- The moving table of a small linear stage: it joins payload, guide block and lead screw nut.
- Datum: centre of the guide block's top face.
- Guide block: 20 mm wide, 31.5 mm long over its end screws; four M3 threads, 3 mm deep, 15 mm across by 10 mm along.
- Nut: at the motor end, axis 6.5 mm up. Body 10 × 8 mm; flange 23 × 11 × 3 mm with round ends; two M3 screws 16.5 mm apart, 5 mm beyond the flange, heads 1.65 mm high. It must float 0.2 mm each way until tightened. The 6 mm screw runs right through.
- Payload: four M3 screws on a 20 mm square, on top, at most 19.5 mm up.
- Base: side walls end 1 mm below the datum, inner faces 26 mm apart.
- Length with the nut's flange and heads: 35 mm at most.
- Loads: 25 N down; 10 N along, 40 mm above the top; 110 N thrust.
- Indoors; 3,000 a year.

Length decides most of the shape. The body is 32 mm long, so it just covers the guide block's 31.5 mm and meets the end stop first. A 2 mm pocket sinks the nut's flange, and the total is 32 + 1 + 1.65 = 34.65 mm.

It is milled from 6061-T6 bar, 30 mm wide and 15.8 mm high with its lips, in three set-ups: top, underside and nut end. Two lips, 0.8 mm deep and 20.2 mm apart, locate it on the block and end 0.2 mm above the base's walls.

The nut's bore is 10.4 mm and its pocket 24.4 × 11.4 mm, which gives the 0.2 mm float. Its screw threads stop at 5.8 mm, because the drill's point then ends about 0.4 mm short of the guide screws' holes. The thinnest wall beside the nut's bore is about 0.7 mm.

Guide screws are counterbored 3.5 mm, below the payload. Payload threads are 4.5 mm deep and end above the nut's screws.

The model, in CadQuery:

```python
"""Carriage. The face that sits on the MGN9C block lies at z = 0."""

import math
import cadquery as cq

WIDTH, AXIS_Z = 30, 22
CORNER_R = 0.4
EDGE = 0.2
LEAD_IN = 0.3
M3, M3_PITCH, M3_CLEAR, M3_CBORE = 3, 0.5, 3.4, 5.8
CBORE_DEPTH = 3.5
DRILL_POINT, TAP_RUN_OUT = 140, 1.6  # degrees, and pitches drilled beyond a thread
SEAT_Z = 5.5
SCREW_CLEAR = 7
BLOCK_W = 20
BLOCK_TOP = 10
BLOCK_HOLES = (15, 10)
CARRIAGE_L = 32
CARRIAGE_H = 15
CARRIAGE_Z = SEAT_Z + BLOCK_TOP
PAYLOAD_SQUARE = 20
PAYLOAD_THREAD = 4.5
LIP_W, LIP_H, LIP_PLAY = 2, 0.8, 0.2  # two lips locate the carriage on the block
POCKET_W, POCKET_H = 24.4, 11.4  # for the nut's flange
POCKET_DEPTH, NUT_SPARE, NUT_THREAD = 2, 0.5, 5.8
NUT_PLAY = 0.4  # the nut floats 0.2 each way until its screws are tightened
NUT_HOLE_SPAN = 16.5
NUT_D = 10
NUT_L = 8


def tan(degrees):
    return math.tan(math.radians(degrees))


def pair(span):
    return -span / 2, span / 2


def four(across, along):
    return [(x, y) for y in pair(along) for x in pair(across)]


def turned(profile):
    """A solid of revolution about z, through points (radius, z)."""
    return cq.Workplane("XZ").polyline(profile).close().revolve(360, (0, 0, 0), (0, 1, 0)).val()


def tapped_hole(d, pitch, depth):
    """The room of a tapped hole that goes down from z = 0, with its chamfer and the drill's point."""
    mouth = [(0, 0), (d / 2 + EDGE, 0), (d / 2, -EDGE), (d / 2, -depth)]
    core, drilled = (d - pitch) / 2, depth + TAP_RUN_OUT * pitch
    return turned([*mouth, (core, -depth), (core, -drilled), (0, -drilled - core / tan(DRILL_POINT / 2))])


def seat(d, depth, lead_in=LEAD_IN):
    """The room of a bore that goes down from z = 0, with its lead-in."""
    return turned([(0, 0), (d / 2 + lead_in, 0), (d / 2, -lead_in), (d / 2, -depth), (0, -depth)])


axis_z, end = AXIS_Z - CARRIAGE_Z, CARRIAGE_L / 2
screw_seat = seat(M3_CBORE, CBORE_DEPTH)
payload_hole = tapped_hole(M3, M3_PITCH, PAYLOAD_THREAD)
nut_seat = seat(NUT_D + NUT_PLAY, NUT_L + NUT_SPARE)
nut_hole = tapped_hole(M3, M3_PITCH, NUT_THREAD)

carriage = (
    cq.Workplane("XY")
    .rect(WIDTH, CARRIAGE_L)
    .extrude(CARRIAGE_H)
    .edges("|Z")
    .fillet(CORNER_R)
    .faces(">Z")
    .edges()
    .chamfer(EDGE)
)
carriage = (
    carriage.rarray(BLOCK_W + LIP_PLAY + LIP_W, 1, 2, 1)
    .rect(LIP_W, CARRIAGE_L)
    .extrude(-LIP_H)
    .faces("<Z")
    .edges("|Y")
    .edges("<<X[1] or >>X[1]")
    .chamfer(LEAD_IN)
)

top = cq.Workplane("XY", origin=(0, 0, CARRIAGE_H))
carriage = (
    carriage.copyWorkplane(top)
    .pushPoints(four(*BLOCK_HOLES))
    .cutEach(lambda loc: screw_seat.moved(loc), True)
    .pushPoints(four(*BLOCK_HOLES))
    .hole(M3_CLEAR)
    .pushPoints(four(PAYLOAD_SQUARE, PAYLOAD_SQUARE))
    .cutEach(lambda loc: payload_hole.moved(loc), True)
)

pocket_floor = cq.Workplane(cq.Plane((0, end - POCKET_DEPTH, axis_z), (1, 0, 0), (0, 1, 0)))
carriage = (
    carriage.copyWorkplane(pocket_floor)
    .slot2D(POCKET_W, POCKET_H)
    .extrude(POCKET_DEPTH, combine="cut")
    .pushPoints([(0, 0)])
    .cutEach(lambda loc: nut_seat.moved(loc), True)
    .pushPoints([(0, 0)])
    .hole(SCREW_CLEAR)
    .pushPoints([(x, 0) for x in pair(NUT_HOLE_SPAN)])
    .cutEach(lambda loc: nut_hole.moved(loc), True)
)

result = carriage
```
